Each side of a hub-motor wheel is closed by a turning cover that carries half of 245 N, and more in shocks, through its bearing. Heights run from the wheel's middle. The bearing is 28 across and fills 20.5 to 27.5; its outer ring turns with the cover, round a 15 mm axle. The rim has a 72 mm bore, end faces at 17.5 and six M3 holes on a 78 mm circle; the tyre leaves an 89.2 mm opening, flush at 20.5. A fixed washer stands at 33. Inside, electronics reach 21.2 at radius 30.8, and one cover of each pair carries an encoder hub of 33 mm bore, glued on between 20.5 and 24.5. IP54 applies, and covers may reach 70 °C. One design serves both sides: 24,000 a year.

Bearing, rim and encoder must share one axis, so the seats that set it are turned in a single chucking. The rest is shape, and 24,000 a year suit die-casting in A380, with a black powder coat.

The flange is 89 across and 3 thick. A 71.92 spigot, 2.5 long, centres it in the rim, so the screws only clamp. Their holes and countersinks are cast on drafted pins. The spigot is too loose to keep water out, so flange sealant goes between the flange and the rim's end face.

A dome with a 2.5 mm wall clears the electronics and rises to a boss at 30, which leaves 3 mm to the fixed washer. The bearing seat is 27.975: the turning ring needs a tight fit, and warm aluminium loosens it, so retaining compound helps. A relief behind the seat lets only the outer ring bear. The axle's way is 15.6 across, a close bore in front of the bearing's seal.

The seat's outside is turned to 32.92, loose enough for the hub's glue not to squeeze the bearing.

CAD program (OpenSCAD, mm):

```openscad
// Cover.

$fn = 192;

TYRE_W = 41;
RIM_W = 35;
RIM_BORE = 72;
LEAD_IN = 0.5;
SCREWS = 6;
SCREW_CIRCLE = 78;
SCREW_CLEARANCE = 3.4;
SCREW_SINK_D = 6.1;
BEARING_D = 28;
BEARING_W = 7;
BEARING_Z = 20.5;  // the face toward the stator
COVER_D = 89;
DOME_FOOT_D = 71.6;
DOME_FOOT_R = 0.5;
DOME_TOP_D = 65.4;
DOME_Z = 28;
DOME_R = 3.5;
BOSS_D = 34;
BOSS_Z = 30;
COVER_BORE = 15.6;
COVER_WALL = 2.5;
SPIGOT_D = RIM_BORE - 0.08;  // H8/e8
SPIGOT_L = 2.5;
SPIGOT_BORE = 67.6;
SEAT_D = BEARING_D - 0.025;  // P7, with retaining compound: the outer rings turn, and a cover at 70 C loses 0.015 of its grip
SEAT_RELIEF_D = 25;  // only the outer ring bears
SEAT_RELIEF = 0.6;
HUB_BORE = 33;
HUB_SEAT_D = HUB_BORE - 0.08;  // glued, so that the hub doesn't squeeze the bearing
HUB_STOP_D = 37;
HUB_STOP_Z = 24.5;
CAST_DRAFT = 3;
ARC_STEPS = 16;
eps = 0.01;

function lean(height, degrees) = height * tan(degrees);

// The cast skin from the flange's edge to the boss, as radius, height and the radius of each corner.
function cover_outside() =
    let (face = TYRE_W / 2, boss = BOSS_Z - DOME_Z)
    [[COVER_D / 2, RIM_W / 2, 0],
     [COVER_D / 2 - lean(face - RIM_W / 2, CAST_DRAFT), face, 0.5],
     [DOME_FOOT_D / 2, face, DOME_FOOT_R],
     [DOME_TOP_D / 2, DOME_Z, DOME_R],
     [BOSS_D / 2 + lean(boss, CAST_DRAFT), DOME_Z, 0.5],
     [BOSS_D / 2, BOSS_Z, 0.3]];

// The cast hollow from the hub's stop to the spigot's end.
function cover_inside() =
    let (floor_z = DOME_Z - COVER_WALL, end = RIM_W / 2 - SPIGOT_L, knee = TYRE_W / 2 - 1)
    [[HUB_STOP_D / 2, HUB_STOP_Z, 0],
     [HUB_STOP_D / 2 + 1, floor_z, 1],
     [DOME_TOP_D / 2 - 1.7, floor_z, 1.5],
     [SPIGOT_BORE / 2 - lean(knee - end, CAST_DRAFT), knee, 2],
     [SPIGOT_BORE / 2, end, 0]];

// The arc that rounds corner p between its neighbours a and b.
function corner_arc(a, p, b, radius) =
    let (u = (a - p) / norm(a - p),
         v = (b - p) / norm(b - p),
         half = acos(u * v) / 2,
         inward = (u + v) / norm(u + v),
         centre = p + inward * radius / sin(half),
         middle = atan2(-inward[1], -inward[0]),
         turn = sign(u[1] * v[0] - u[0] * v[1]) * (90 - half))
    [for (i = [0 : ARC_STEPS])
        let (angle = middle + turn * (2 * i / ARC_STEPS - 1))
        centre + radius * [cos(angle), sin(angle)]];

// A half section through corners given as radius, height and corner radius.
module half_section(points) {
    n = len(points);
    xy = [for (p = points) [p[0], p[1]]];
    polygon([for (i = [0 : n - 1])
        each points[i][2] > 0
            ? corner_arc(xy[(i + n - 1) % n], xy[i], xy[(i + 1) % n], points[i][2])
            : [xy[i]]]);
}

// A screw's countersink and hole down from z = 0, both cast on one drafted pin.
module cover_hole(depth) {
    throat = SCREW_CLEARANCE / 2 + lean(TYRE_W / 2 - RIM_W / 2 - depth, CAST_DRAFT);
    translate([0, 0, -depth])
        cylinder(h = depth, r1 = throat, r2 = throat + lean(depth, CAST_DRAFT));
    translate([0, 0, -SCREW_SINK_D / 2])
        cylinder(h = SCREW_SINK_D / 2 + eps, r1 = 0, r2 = SCREW_SINK_D / 2 + eps);
}

seat_floor = BEARING_Z + BEARING_W;
end = RIM_W / 2 - SPIGOT_L;
bores = [
    [COVER_BORE / 2, BOSS_Z, 0],
    [COVER_BORE / 2, seat_floor + SEAT_RELIEF, 0],
    [SEAT_RELIEF_D / 2, seat_floor + SEAT_RELIEF, 0],
    [SEAT_RELIEF_D / 2, seat_floor, 0],
    [SEAT_D / 2, seat_floor, 0],
    [SEAT_D / 2, BEARING_Z + LEAD_IN, 0],
    [SEAT_D / 2 + LEAD_IN, BEARING_Z, 0]
];
hub_seat = [
    [HUB_SEAT_D / 2 - LEAD_IN, BEARING_Z, 0],
    [HUB_SEAT_D / 2, BEARING_Z + LEAD_IN, 0],
    [HUB_SEAT_D / 2, HUB_STOP_Z, 0]
];
spigot = [
    [SPIGOT_D / 2 - LEAD_IN, end, 0],
    [SPIGOT_D / 2, end + LEAD_IN, 0],
    [SPIGOT_D / 2, RIM_W / 2, 0]
];

// The radius at which the fillet of the dome's foot runs out into the flange.
dome_slope = atan2(DOME_Z - TYRE_W / 2, (DOME_FOOT_D - DOME_TOP_D) / 2);
foot_edge = DOME_FOOT_D / 2 + DOME_FOOT_R * tan(dome_slope / 2);

difference() {
    rotate_extrude()
        half_section(concat(cover_outside(), bores, hub_seat, cover_inside(), spigot));
    difference() {
        for (i = [0 : SCREWS - 1])
            rotate([0, 0, i * 360 / SCREWS])
                translate([SCREW_CIRCLE / 2, 0, TYRE_W / 2])
                    cover_hole(TYRE_W / 2 - end);
        // The countersinks stop under the fillet of the dome's foot.
        translate([0, 0, TYRE_W / 2])
            cylinder(h = 1, r = foot_edge - eps);
    }
}
```
